The outer bell of a drone's lift motor is glued to this shaft and turns with it at up to 3600 rpm, with as much as 246 N of lift along the axis but no drive torque, which goes straight from bell to propeller. Measured down from the bell's top face, the shaft passes 20 mm of bell with a 12.05 mm bore, a 12 x 28 x 8 mm bearing, a 9 mm spacer and a second such bearing, and must hold this stack together; 9 mm of free height remains below. Above the face it has to centre a propeller hub with a reamed 16 mm bore, 5 mm deep, and as the motor is open to rain and spray it mustn't rust; 1200 are needed a year.

The stack is 20 + 8 + 9 + 8 = 45 mm long, so I hold it between a head and a snap ring. The groove for a standard 12 mm ring starts 45 mm under the head and is 1.1 mm wide and 11.5 mm in diameter. Lift on its 0.25 mm shoulder is 246 N / 9.2 mm2 = 27 MPa. The shaft ends 3.6 mm below the stack, well inside the 9 mm.

The head does a second job. At 15.94 mm it fits the hub's 16 mm bore and centres the propeller on the bearings' own axis. It is 3 mm high, less than the bore's depth, so the hub still seats on the bell.

With no torque to carry, the middle of the shaft does little, and a 7 mm bore takes out about a third of the mass. The piece is turned from 303 stainless, which cuts cleanly, and is then passivated.

The part in build123d (millimetres):

```python
"""Motor shaft."""

from build123d import *

PLUS_X = (1, 0, 0)
PLUS_Y = (0, 1, 0)
PITCH = {3: 0.5, 4: 0.7, 5: 0.8, 6: 1, 8: 1.25, 10: 1.5, 12: 1.5}
LEAD_IN = 0.7
RAIL_W = 30
RAIL_WALL = 2.2
CRUSH_D = 8
CRUSH_BORE = 6.2
BASE_H = 62
PIN_D = 10
LEVER_PIN_D = 8
LEVER_EAR_H = 44
LEVER_H = 29
FORK_GAP = 19
ROLLER_D = 15
TUBE_D = 50
TUBE_WALL = 1
SADDLE_TOP = 31
CAP_BOTTOM = -33
PLUG_L = 20
MOTOR_D = 116
SHAFT_D = 12
BEARING_D = 28
BEARING_W = 8
BEARING_Z = (40, 57)
BEARING_PRESS, BEARING_BOND, BEARING_SPRING_H = 0.02, 0.03, 1.5  # bearings with C3 play; 40 K in their seat take 0.014 off the press fit
STATOR_BORE = 60
STATOR_Z = 48
RING_BORE = 111
BELL_Z = 74
BELL_TOP = 85
PILOT_D = 16
WASHER_T = 2
WAVE_GAP = 1.2
ROOT_T = 12
PIVOT_D = 10
PIVOT_SEAT = 1.5
ROD_D = 22
ROD_TOP = -45
ROD_BOTTOM = -189
ROD_SCREWS = [(-70, 46, PLUS_Y), (-182, 44, PLUS_X)]  # in mount and housing: height, the collar's diameter, the screws' axis
HOUSING_TOP, SPINNER_SEAT, SHROUD_TOP, SHROUD_UNDER, DISC_FACE, DISC_BOTTOM = -172, -221, -232, -236, -246, -254
SPINNER_D = 32
SPINDLE_D = 8
SPIGOT_FLAT = 2
HOUSING_D = 42
NECK_R = 22.5


def outline(points):
    """A face through corners (x, y) or (x, y, radius)."""
    with BuildSketch(mode=Mode.PRIVATE) as sketch:
        area = sum(a[0] * b[1] - a[1] * b[0] for a, b in zip(points, [*points[1:], points[0]]))
        Polygon(*[p[:2] for p in (points if area > 0 else points[::-1])], align=None)
        for x, y, radius in (p for p in points if len(p) > 2):
            fillet(sketch.vertices().sort_by_distance((x, y, 0))[0], radius)
    return sketch.sketch


def facing(at, along):
    """The place at a point whose z points along a direction."""
    return Plane(origin=at, z_dir=along).location


def drill(holes):
    """Cuts drillings; a blind thread is drilled three pitches deeper."""
    cutters = []
    for at, along, d, depth, kind in holes:
        rows = [(0, 0), (d, 0), (d, depth), (0, depth)]
        if kind == "tap":
            core, deep = d - PITCH[d], depth + 3 * PITCH[d]
            rows[-1:] = [(core, depth), (core, deep), (0, deep + 0.3 * core)]
        if kind == "blind":
            rows[-1] = (0, depth + 0.3 * d)
        if kind == "sunk":
            rows[1:2] = [(d + 2 * LEAD_IN, 0), (d, LEAD_IN)]
        cutters.append(facing(at, along) * Solid.revolve(Face(Wire.make_polygon([(size / 2, 0, z) for size, z in rows])), 360, Axis.Z))
    if cutters:
        add(cutters, mode=Mode.SUBTRACT)


def turned(outside, inside=(), mode=Mode.ADD, place=Location()):
    """A body of revolution about z from (diameter, z) rows, both lists from the bottom up."""
    inside = inside or [(0, outside[0][1]), (0, outside[-1][1])]
    section = Plane.XZ * outline([(d / 2, z) for d, z in [*outside, *inside[::-1]]])
    revolve(place * section, Axis.Z.located(place), mode=mode)


def headed_pin(d, head, grip, groove, clip, tail=2.5):
    """Rows of a pin whose head bears on z = 0 and whose clip's groove begins at -grip."""
    end = -grip - clip - tail
    return [(d - 1, end), (d, end + 0.5), (d, -grip - clip), (groove, -grip - clip), (groove, -grip), (d, -grip), (d, 0), (head, 0), (head, 2.5), (head - 1, 3)]


def tube_rows(bore, d, length):
    return [(d - 0.6, 0), (d, 0.3), (d, length - 0.3), (d - 0.6, length)], [(bore, 0), (bore, length)]


SHAFT_ROWS = headed_pin(SHAFT_D, PILOT_D - 0.06, BELL_TOP - BEARING_Z[0], 11.5, 1.1)  # DIN 471 12
ROWS = {
    "rail sleeve": tuple([(d, 0), (d, RAIL_W - RAIL_WALL)] for d in (CRUSH_D, CRUSH_BORE)),
    "hinge pin": (headed_pin(PIN_D - 0.04, 16, BASE_H + 0.2, 8, 1.05), []),  # DIN 6799 8
    "lever pin": (headed_pin(LEVER_PIN_D - 0.04, 14, LEVER_EAR_H + 0.2, 5, 0.75), []),  # DIN 6799 5, for shafts of 6 to 8
    "roller pin": (headed_pin(LEVER_PIN_D - 0.04, 14, LEVER_H + 0.2, 5, 0.75), []),  # DIN 6799 5, for shafts of 6 to 8
    "latch roller": tube_rows(LEVER_PIN_D + 0.1, ROLLER_D, FORK_GAP - 0.4),
    "motor shaft": (SHAFT_ROWS, [(7, SHAFT_ROWS[0][1]), (7, SHAFT_ROWS[-1][1])]),
    "bearing spacer": tube_rows(22, BEARING_D - 0.1, BEARING_Z[0] - BEARING_SPRING_H - SADDLE_TOP),
    "inner spacer": tube_rows(SHAFT_D + 0.1, 16.5, BEARING_Z[1] - BEARING_Z[0] - BEARING_W),
    "blade sleeve": tube_rows(6.1, PIVOT_D - 0.04, ROOT_T + 2 * WASHER_T + WAVE_GAP + 2 * PIVOT_SEAT),
    "motor base": ([(92, SADDLE_TOP), (100, SADDLE_TOP + 2.5), (100, SADDLE_TOP + 3.5), (STATOR_BORE + 2, SADDLE_TOP + 3.5), (STATOR_BORE + 2, STATOR_Z), (STATOR_BORE - 0.06, STATOR_Z), (STATOR_BORE - 0.06, 66), (STATOR_BORE - 2, 67)],
                   [(BEARING_D + 1, SADDLE_TOP), (BEARING_D + BEARING_BOND, SADDLE_TOP + 0.5), (BEARING_D + BEARING_BOND, BEARING_Z[1] - 2), (BEARING_D - BEARING_PRESS, BEARING_Z[1] - 1),
                    (BEARING_D - BEARING_PRESS, BEARING_Z[1] + BEARING_W), (24, BEARING_Z[1] + BEARING_W), (24, 67)]),  # two 6001 bearings: the upper stays tight when hot, the lower is bonded under its preload
    "motor bell": ([(16.5, BEARING_Z[1] + BEARING_W), (16.5, BELL_Z - 4), (RING_BORE - 1, BELL_Z - 4), (RING_BORE - 0.06, BELL_Z - 3.5), (RING_BORE - 0.06, BELL_Z), (MOTOR_D, BELL_Z), (MOTOR_D, BELL_Z + 3), (106, BELL_TOP)],
                   [(SHAFT_D + 0.05, BEARING_Z[1] + BEARING_W), (SHAFT_D + 0.05, BELL_TOP)]),
    "tube plug": ([(46, -14), (TUBE_D - 2 * TUBE_WALL - 0.2, -12), (TUBE_D - 2 * TUBE_WALL - 0.2, 0), (TUBE_D, 0), (TUBE_D, 10), (42, PLUG_L)], [(43, -14), (43, 8), (0, 8), (0, PLUG_L)]),
    "rod mount": ([(44, -75), (ROD_SCREWS[0][1], -74), (ROD_SCREWS[0][1], -65), (27, -65), (27, CAP_BOTTOM - 5), (ROD_SCREWS[0][1], CAP_BOTTOM - 5), (52, CAP_BOTTOM - 5), (52, CAP_BOTTOM)],
                  [(ROD_D + 1, -75), (ROD_D + 0.1, -74.5), (ROD_D + 0.1, ROD_TOP), (19.5, ROD_TOP), (19.5, CAP_BOTTOM)]),
    "atomizer housing": ([(HOUSING_D, SPINNER_SEAT), (HOUSING_D, -186), (ROD_SCREWS[1][1], -186), (ROD_SCREWS[1][1], -178), (27, HOUSING_TOP)],  # it cools the motor through a film of thermal paste
                         [(SPINNER_D + 0.7, SPINNER_SEAT), (SPINNER_D + 0.1, SPINNER_SEAT + 0.5), (SPINNER_D + 0.1, ROD_BOTTOM - 2.5), (18, ROD_BOTTOM - 2.5), (18, ROD_BOTTOM),
                          (ROD_D + 0.1, ROD_BOTTOM), (ROD_D + 0.1, HOUSING_TOP - 0.5), (ROD_D + 1, HOUSING_TOP)]),
    "atomizer shroud": ([(84, -245), (84, -239), (70, SHROUD_TOP), (2 * NECK_R, SHROUD_TOP), (2 * NECK_R, SPINNER_SEAT)],
                        [(78, -245), (78, -240), (70, SHROUD_UNDER), (SPINDLE_D + 1, SHROUD_UNDER), (SPINDLE_D + 1, SPINNER_SEAT)]),
    "atomizer disc": ([(35, DISC_BOTTOM), (36, DISC_BOTTOM + 0.5), (36, DISC_FACE - 3), (68, DISC_FACE - 2), (68, DISC_FACE)], [(2 * SPIGOT_FLAT, DISC_BOTTOM), (2 * SPIGOT_FLAT, DISC_FACE)]),
}
name = "motor shaft"
holes = ()

with BuildPart() as part:
    turned(*ROWS[name])
    drill(holes)

result = part.part
```
